Design the middle piece of an 8 x 25 mm servo case; with the front case it sets the gear centres. x runs from the centre line, depth from the servo's front face. Neighbouring cases meet it at depths 7.5 and 17.

- Motor: 8 mm can, x = -7, face at 11.5, with a 2.294 mm nose 0.45 high and a 1.9 mm pinion that reaches up to depth 10.1. It needs cooling.
- Output shaft, x = 6.575: bearing 2 x 6 x 2.3 from 9.7; sensor 6.8 mm from 13.6, with a 1.5 mm key to x = 10.825.
- Pins, pressed into the front case: 1.056 mm at x = -2.875, to depth 11.4; 1.206 mm at 1.625, to 10.6; 1.056 mm at -7.15, only to 9.85, over the motor's pinion.
- Wheels, up to 6.93 mm: undersides at 10.6 (x = -2.875, over a 0.1 shim), 8.05 (1.625), 9.95 (-7.15). The front case's 7.06 mm boss enters there to 8.06.
- The output gear lies at depths 2.6 to 5.8. Its last tooth must stop here at 70°, with 260 N. The front case's round-ended pocket there is 7.36 mm wide, to x = 11.255.
- Behind: a bay 6.6 mm wide from x = -2.2, and a 0.8 mm board, 1.1 mm off mid-plane.
- Four M1.4 screws at ±11.4, ±2.9.

Dry; 5,000 a year.

With the front case, the seats here set the gear centres, and the 7.1 mm wheel rooms leave walls of 0.45 mm. I mill it from 7075-T6 and anodise it with the pin seats, bearing seat and nose hole plugged: a 10 µm film would narrow each by about 10 µm, and the pins have only 4 µm of play. Rooms, pin seats, bearing seat and the motor's nose hole are all cut from the gear side in one set-up.

The 8 mm can is as thick as the case, so its 8.1 mm bore breaks out in a 3.5 mm slot on each face. The bore only holds glue, which carries heat into the case; the 2.3 mm nose hole does the centring.

One 1.6 mm shoulder parts the lower bearing from the sensor. Its 4.8 mm hole keeps it off the bearing's inner ring. A 6.1 mm way lets the bearing in from the gear side.

The stop is a finger that rises to depth 3.2. It fits the front case's pocket with 0.02 mm of play, so that case backs it up. On the other side a 2 mm spigot centres the back case across the thickness, while the screws place it across the width. A 1 mm slot in the spigot holds the board's edge.

The part in build123d (millimetres):

```python
"""Middle case. X runs across the width, Y through the thickness and Z out of the servo's front (output) face, so a depth lies at Z = -depth."""

import math
from collections import namedtuple
from build123d import *

WIDTH = 25
THICK = 8
EDGE_R = 1
UPPER_SEAM, LOWER_SEAM, SEAM_BREAK = 7.5, 17, 0.1
LEAD_IN, THIN_LEAD_IN, FINE_LEAD_IN = 0.3, 0.15, 0.1  # the smaller two are for walls and rims that can't spare more
SCREW_X, SCREW_Y = 11.4, 2.9
SCREW_HOLE = 1.5
SCREWS = [(x * SCREW_X, y * SCREW_Y) for x, y in ((-1, 1), (1, 1), (1, -1), (-1, -1))]
MOTOR_X = -7
MOTOR_FACE = 11.5
SLOT_WIDE = 3.5
MOTOR_BORE = 8.1
MOTOR_NOSE_HOLE = 2.3
Gear = namedtuple("Gear", "module angle teeth shift depth wide stub thin")
HOBBED, MOULDED = 0.005, 0.015
MOTOR_PINION = Gear(0.15, 20, 10, 0.45, 10.1, 0.85, 0.02, MOULDED)
WHEELS = {
    1: Gear(0.15, 20, 45, -0.45, 10.1, 0.5, 0, MOULDED), 2: Gear(0.15, 20, 45, -0.45, 9.4, 0.55, 0, MOULDED),
    3: Gear(0.15, 25, 44, -0.35, 8.2, 1.05, 0, MOULDED), 4: Gear(0.3, 25, 22, -0.45, 5.95, 2.1, 0, HOBBED),
}
PINIONS = {
    1: Gear(0.15, 20, 12, 0.45, 9.29, 0.81, 0.015, MOULDED), 2: Gear(0.15, 25, 13, 0.35, 8.1, 1.3, 0.015, MOULDED),
    3: Gear(0.3, 25, 8, 0.45, 5.85, 2.35, 0.04, HOBBED), 4: Gear(0.3, 25, 10, 0.5, 2.55, 3.4, 0.03, HOBBED),
}
OUTPUT_GEAR = Gear(0.3, 25, 23, -0.5, 2.6, 3.2, 0, HOBBED)
SHIM_THICK = 0.1
END_PLAY = 0.04


def centres(a, b):
    """The distance between the axes of two gears in mesh."""
    return a.module * ((a.teeth + b.teeth) / 2 + a.shift + b.shift)


PIN_A_X = MOTOR_X + centres(MOTOR_PINION, WHEELS[1])
PIN_B_X = PIN_A_X + centres(PINIONS[3], WHEELS[4])
PIN_C_X = PIN_A_X - centres(PINIONS[1], WHEELS[2])
OUTPUT_X = PIN_B_X + centres(PINIONS[4], OUTPUT_GEAR)
PINION_ROOF, WHEEL_ROOF, BOSS_FACE = (PINIONS[stage].depth - END_PLAY for stage in (4, 3, 2))
PAD_B, PAD_C = (WHEELS[stage].depth + WHEELS[stage].wide + END_PLAY for stage in (4, 2))
DECK = WHEELS[1].depth + WHEELS[1].wide + END_PLAY + SHIM_THICK
PAD_B_R, PAD_C_R, PAD_HIGH = 1.05, 2.05, 0.15
OUTPUT_ROOM_R = 3.68
OUTPUT_ROOM_STRETCH = 1
WHEEL_ROOM_R = 3.55
REGISTER_PLAY, SPIGOT_END_PLAY = 0.02, 0.1
Pin = namedtuple("Pin", "x d long depth roof end seat")
FINE_PIN_D, STOUT_PIN_D, PIN_SEAT_BAND = 1.05, 1.2, 0.008
FINE_PIN_SEAT = FINE_PIN_D - PIN_SEAT_BAND / 2
PIN_A = Pin(PIN_A_X, FINE_PIN_D, 8, 3.4, WHEEL_ROOF, 2.9, FINE_PIN_SEAT)
PIN_B = Pin(PIN_B_X, STOUT_PIN_D, 10, 0.6, PINION_ROOF, 0.6, STOUT_PIN_D)
PIN_OVER, PIN_SLIP, PIN_A_SEAT_END, PIN_B_SEAT_END = 0.006, 0.004, 12.5, 11.2  # every pin has 0.5 or more to spare in length
Bearing = namedtuple("Bearing", "bore outside wide depth")
LOWER_BEARING = Bearing(2, 6, 2.3, 9.7)
RING_PRESS = 0.008
LOWER_SEAT = LOWER_BEARING.outside - RING_PRESS
LOWER_RELIEF_D = 4.8
LOWER_SHOULDER = LOWER_BEARING.depth + LOWER_BEARING.wide
ENTRY_D, ENTRY_MOUTH_D, ENTRY_MOUTH_OFF = 6.1, 6.7, 0.35  # the lower bearing's way in; its mouth keeps off the stop finger
STOP_ANGLE = 70
SECTOR_TEETH = 11
LAST_TOOTH = (SECTOR_TEETH - 1) / 2 * 360 / OUTPUT_GEAR.teeth
FINGER_TOP = 3.2
POT_SEAT = 6.84
POT_FACE = 13.6
POT_KEY_AT = 3.5
POT_KEYWAY = 1.6
BAY_LEFT, BAY_RIGHT, BAY_HALF, BAY_CORNER_R = -2.2, 10.6, 3.3, 2.1
SPIGOT_RIGHT, SPIGOT_HIGH = 2.6, 2
BOARD_LEFT = -1.9
BOARD_WIDE = 11.8
BOARD_THICK = 0.8
BOARD_Y = 0.7
SPIGOT_CUT = (1, 2.6)
BOARD_SLOT = 1
BOARD_SLOT_SPARE = 0.3
BOARD_SLOT_Y, SPIGOT_SLOT_LEFT = BOARD_Y + BOARD_THICK / 2, BOARD_LEFT + SPIGOT_CUT[0] - BOARD_SLOT_SPARE


def level(depth):
    return Plane.XY.offset(-depth)


def polar(r, angle):
    return r * math.cos(math.radians(angle)), r * math.sin(math.radians(angle))


def bore(places, d, start, end):
    """Round holes from one depth to another."""
    return [Solid.make_cylinder(d / 2, end - start, Plane((x, y, -end))) for x, y in places]


def mouth(x, d, size, depth, way, y=0):
    """The lead-in of a round hole that begins at that depth and runs deeper (way 1) or toward the output face (-1)."""
    return Solid.make_cone(d / 2 + size, d / 2, size, Plane((x, y, -depth), z_dir=(0, 0, -way)))


def body_sketch():
    with BuildSketch() as s:
        RectangleRounded(WIDTH, THICK, EDGE_R)
    return s.sketch


def span_sketch(left, right, half, radius=0):
    with BuildSketch() as s:
        with Locations(((left + right) / 2, 0)):
            RectangleRounded(right - left, 2 * half, radius) if radius else Rectangle(right - left, 2 * half)
    return s.sketch


def output_room_sketch(play=0):
    """The room for the output gear, drawn out to cradle the stop finger."""
    with BuildSketch() as s:
        with Locations((OUTPUT_X + OUTPUT_ROOM_STRETCH / 2, 0)):
            SlotCenterToCenter(OUTPUT_ROOM_STRETCH, 2 * (OUTPUT_ROOM_R - play))
    return s.sketch


def finger_sketch():
    """The stop finger before the bearing's way in is cut; its sides lie along the flanks of the sector's last teeth."""
    inner, outer = (Vector(polar(r, 180 - LAST_TOOTH - STOP_ANGLE - half_tooth(OUTPUT_GEAR, r))) for r in (ENTRY_D / 2, tip_r(OUTPUT_GEAR)))
    side = [inner + (outer - inner) * k for k in (-0.3, 6)]
    with BuildSketch() as s:
        with Locations((OUTPUT_X, 0)):
            Polygon(*[(p.X, -p.Y) for p in side], *[(p.X, p.Y) for p in reversed(side)], align=None)
        add(output_room_sketch(REGISTER_PLAY), mode=Mode.INTERSECT)
    return s.sketch


def motor_seat_sketch():
    with BuildSketch() as s:
        with Locations((MOTOR_X, 0)):
            Circle(MOTOR_BORE / 2)
            Rectangle(SLOT_WIDE, 2 * THICK)
    return s.sketch


def keyway_sketch():
    with BuildSketch() as s:
        with Locations((OUTPUT_X + POT_KEY_AT - POT_KEYWAY / 2, 0)):
            SlotCenterToCenter(POT_KEYWAY, POT_KEYWAY)
    return s.sketch


def spigot_sketch():
    """The block that sets the bottom case on the middle case."""
    with BuildSketch() as s:
        add(span_sketch(BAY_LEFT + SPIGOT_END_PLAY, BAY_RIGHT, BAY_HALF - REGISTER_PLAY, BAY_CORNER_R))
        add(span_sketch(-WIDTH, SPIGOT_RIGHT, THICK), mode=Mode.INTERSECT)
    return s.sketch


def tip_r(g):
    return g.module * (g.teeth / 2 + 1 + g.shift) - g.stub


def base_r(g):
    return g.module * g.teeth / 2 * math.cos(math.radians(g.angle))


def half_tooth(g, r):
    """Half of the angle that an involute tooth takes at radius r."""
    rack, here = math.radians(g.angle), math.acos(min(base_r(g) / r, 1))
    thick = g.module * (math.pi / 2 + 2 * g.shift * math.tan(rack)) - g.thin
    return math.degrees(thick / (g.module * g.teeth) + math.tan(rack) - rack - math.tan(here) + here)


with BuildPart() as p:
    extrude(level(UPPER_SEAM) * body_sketch(), UPPER_SEAM - LOWER_SEAM)
    ends = p.edges().group_by(Axis.Z)
    chamfer(ends[0] + ends[-1], SEAM_BREAK)
    # Stop finger, and the spigot with the board's slot
    extrude(level(UPPER_SEAM) * finger_sketch(), UPPER_SEAM - FINGER_TOP, dir=(0, 0, 1))
    extrude(level(LOWER_SEAM) * spigot_sketch(), -SPIGOT_HIGH)
    ends = p.edges().group_by(Axis.Z)
    chamfer(ends[0] + ends[-1], LEAD_IN)
    with BuildSketch(level(LOWER_SEAM)):
        with Locations((SPIGOT_SLOT_LEFT, BOARD_SLOT_Y)):
            SlotOverall(BOARD_WIDE, BOARD_SLOT, align=(Align.MIN, Align.CENTER))
    extrude(amount=-SPIGOT_HIGH, mode=Mode.SUBTRACT)
    # Rooms of gears 4 and 2, each with a pad to stand on, and the deck for gear 1
    for x, pad, depth in ((PIN_B_X, PAD_B_R, PAD_B), (PIN_C_X, PAD_C_R, PAD_C)):
        add(bore([(x, 0)], 2 * WHEEL_ROOM_R, UPPER_SEAM, depth + PAD_HIGH), mode=Mode.SUBTRACT)
        add(bore([(x, 0)], 2 * pad, depth, depth + PAD_HIGH))
    add(bore([(PIN_A_X, 0)], 2 * WHEEL_ROOM_R, UPPER_SEAM, DECK), mode=Mode.SUBTRACT)
    for pin, start, end in ((PIN_A, DECK, PIN_A_SEAT_END), (PIN_B, PAD_B, PIN_B_SEAT_END)):
        add(bore([(pin.x, 0)], pin.d + PIN_OVER + PIN_SLIP, start, end), mode=Mode.SUBTRACT)
        add(mouth(pin.x, pin.d + PIN_OVER + PIN_SLIP, FINE_LEAD_IN, start, 1), mode=Mode.SUBTRACT)
    # Motor seat with its slots
    extrude(level(MOTOR_FACE) * motor_seat_sketch(), MOTOR_FACE - LOWER_SEAM, mode=Mode.SUBTRACT)
    add(mouth(MOTOR_X, MOTOR_BORE, THIN_LEAD_IN, LOWER_SEAM, -1), mode=Mode.SUBTRACT)
    add(bore([(MOTOR_X, 0)], MOTOR_NOSE_HOLE, PAD_C, MOTOR_FACE), mode=Mode.SUBTRACT)
    # Seats of the lower bearing and the potentiometer, on the two sides of one shoulder
    output, taper = [(OUTPUT_X, 0)], (ENTRY_D - LOWER_SEAT) / 2
    for d, start, end in ((ENTRY_D, FINGER_TOP, LOWER_BEARING.depth), (LOWER_SEAT, LOWER_BEARING.depth, LOWER_SHOULDER),
                          (LOWER_RELIEF_D, LOWER_SHOULDER, POT_FACE), (POT_SEAT, POT_FACE, LOWER_SEAM)):
        add(bore(output, d, start, end), mode=Mode.SUBTRACT)
    add(mouth(OUTPUT_X - ENTRY_MOUTH_OFF, ENTRY_MOUTH_D - 4 * LEAD_IN, 2 * LEAD_IN, UPPER_SEAM, 1), mode=Mode.SUBTRACT)
    add(mouth(OUTPUT_X, LOWER_SEAT, taper, LOWER_BEARING.depth, 1), mode=Mode.SUBTRACT)
    add(mouth(OUTPUT_X, POT_SEAT, THIN_LEAD_IN, LOWER_SEAM, -1), mode=Mode.SUBTRACT)
    extrude(level(POT_FACE) * keyway_sketch(), POT_FACE - LOWER_SEAM, mode=Mode.SUBTRACT)
    add(bore(SCREWS, SCREW_HOLE, UPPER_SEAM, LOWER_SEAM), mode=Mode.SUBTRACT)

result = p.part
```
